Two slim booms carry a drone's lift motors, and the front end of each is an open shell that needs closing.

- The opening is an ellipse 26 mm wide and 14 mm high, measured outside. The shell is 1.3 mm thick and made in two halves that meet at mid-height.
- Going back from the opening, the boom grows wider and higher.
- The motor's seat fills the boom from 27 mm behind the opening.
- The cap is permanent. It must hold the two halves in line at the end, meet the air smoothly and survive bumps in a van.
- It is painted with the boom, and lives outdoors.
- 200 a year, the same for left and right.

This is a thumb-sized cap with a rounded front. Sintering in PA12 makes it with no tool, many to a build, and the nylon takes bumps better than the thin shell behind it.

The front rounds off over 8 mm, through sections that shrink to 78, 52 and 24 per cent of the opening. That gives a blunt nose with no point to break.

Behind it, a spigot reaches 7 mm into the boom. At the mouth it lies a glue line inside the shell, and so keeps both halves in line at the seam. The boom widens inward, so a straight spigot enters freely, and it ends 20 mm short of the motor's seat. But the gap round it also grows, to about 5 mm at the sides, 4 mm above and 2 mm below at its inner end, and a thin glue would hold it by little more than the rim. So the inside of the mouth is packed with thickened epoxy before the cap goes in, which bonds the spigot to both halves over its whole length. The ellipse is the same on both sides of its middle, so one piece serves both booms.

The model, in FreeCAD:

```python
"""Boom nose. x points forward and z up; the boom's opening lies at x = 467, and its middle at z = 245."""

import math
import FreeCAD as App
import Part
from FreeCAD import Vector

BOND = 0.15  # glue line
DRAFT = 3  # of the boom's sides from the seam
BOOM_Z = 245
BOOM_WALL = 1.3
BOOM = [(-535, 11.7, 256.5, 233.5, 2, 2), (-485, 13, 257, 233, 2.05, 2.05),
        (-456, 20, 257, 233, 2.3, 2.1), (-440, 26, 259, 233, 2.7, 2.2), (-400, 32, 261, 232, 3.2, 2.4), (-350, 26, 261, 232, 3.2, 2.6),
        (-280, 18, 261, 231, 3, 3), (-185, 17.5, 261, 231, 3, 3), (-135, 17.5, 266.4, 231, 4, 3),
        (75, 17.5, 266.4, 231, 4, 3), (120, 17.5, 270, 231, 3.2, 3), (175, 17.5, 261, 231, 3, 3),
        (280, 18, 261, 231, 3, 3), (350, 26, 261, 232, 3.2, 2.6), (400, 32, 261, 232, 3.2, 2.4),
        (440, 26, 259, 233, 2.7, 2.2), (456, 20, 257, 235, 2.3, 2.1), (467, 13, 252, 238, 2, 2)]
BOOM_NOSE_X = 475


def tan(degrees):
    return math.tan(math.radians(degrees))


def steps(a, b, count):
    return [a + (b - a) * k / count for k in range(count + 1)]


def table(rows, x):
    """The rows' values at x, on smooth curves that never overshoot them."""
    k = min(max(sum(row[0] <= x for row in rows) - 1, 0), len(rows) - 2)
    step = rows[k + 1][0] - rows[k][0]
    t, values = (x - rows[k][0]) / step, []
    for i in range(1, len(rows[0])):
        before, rate, after = ((rows[j + 1][i] - rows[j][i]) / (rows[j + 1][0] - rows[j][0])
                               for j in (max(k - 1, 0), k, min(k + 1, len(rows) - 2)))
        p, q = (2 * rate * other / (rate + other) if rate * other > 0 else 0 for other in (before, after))
        values.append(rows[k][i] + step * t * (p + t * (3 * rate - 2 * p - q + t * (p + q - 2 * rate))))
    return values


def slopes(rows, x):
    return [(b - a) * 5 for a, b in zip(table(rows, x - 0.1), table(rows, x + 0.1))]


def curve(points, tangents):
    """A cubic spline through the points, one unit of parameter apart, with these derivatives at its ends."""
    first, last = tangents
    n = len(points) - 1
    bends = [Vector(0, 0, 0) for _ in points]  # a sixth of the second derivatives
    for _ in range(50):
        bends[0] = (points[1] - points[0] - first - bends[1]) * 0.5
        for i in range(1, n):
            bends[i] = (points[i - 1] - points[i] * 2 + points[i + 1] - bends[i - 1] - bends[i + 1]) * 0.25
        bends[n] = (last - points[n] + points[n - 1] - bends[n - 1]) * 0.5
    poles = [points[0], points[0] + first * (1 / 3)]
    poles += [points[i] - bends[i] for i in range(1, n)]
    poles += [points[n] - last * (1 / 3), points[n]]
    spline = Part.BSplineCurve()
    spline.buildFromPolesMultsKnots(poles, [4] + [1] * (n - 1) + [4], [float(k) for k in range(n + 1)], False, 3)
    return spline.toShape()


def hull_size(rows, x, inset):
    """A section so far inside the skin; it grows fuller, which keeps the wall even at the corners."""
    half, top, belly, *fullness = table(rows, x)
    a, b, c = (inset * math.hypot(1, s) for s in slopes(rows, x)[:3])
    return (half - a, top - b, belly + c, *(n + 0.42 * n * (n - 2) * inset / half for n in fullness))


def hull_arch(rows, mid, x, side, inset):
    """The upper (side 1) or lower (-1) half of the boom's section, from left to right."""
    half, top, belly, above, below = hull_size(rows, x, inset)
    high, n = (top - mid, above) if side > 0 else (belly - mid, below)
    lean, points = abs(high) * tan(DRAFT), []
    for c, s in ((math.cos(a), abs(math.sin(a))) for a in steps(0, math.pi, 20)):
        r = (abs(c) ** n + s ** n) ** (1 / n)
        points.append(Vector(x, (half - lean * s / r) * c / r, mid + high * s / r))
    return curve(points, [Vector(0, -lean, way * high) * (math.pi / 20) for way in (1, -1)])


def hull_ring(rows, mid, x, inset):
    return Part.Wire([hull_arch(rows, mid, x, side, inset) for side in (1, -1)])


def shrunk(wire, factor, middle, shift):
    small = wire.copy()
    small.scale(factor, middle)
    small.translate(shift)
    return small


rows = BOOM
mid = BOOM_Z
thick = BOOM_WALL
tip = BOOM_NOSE_X

end = rows[-1][0]
ring = hull_ring(rows, mid, end, 0)
sections = [shrunk(ring, f, Vector(end, 0, mid), Vector((tip - end - BOND) * s + BOND, 0, 0))
            for s, f in ((0, 1), (0.4, 0.78), (0.75, 0.52), (1, 0.24))]
cap = Part.makeLoft(sections, True, False, False, 8)
plug = Part.Face(hull_ring(rows, mid, end, thick + BOND))
plug.translate(Vector(1, 0, 0))
cap = cap.fuse(plug.extrude(Vector(-8, 0, 0)))

result = cap
Part.show(result)
```
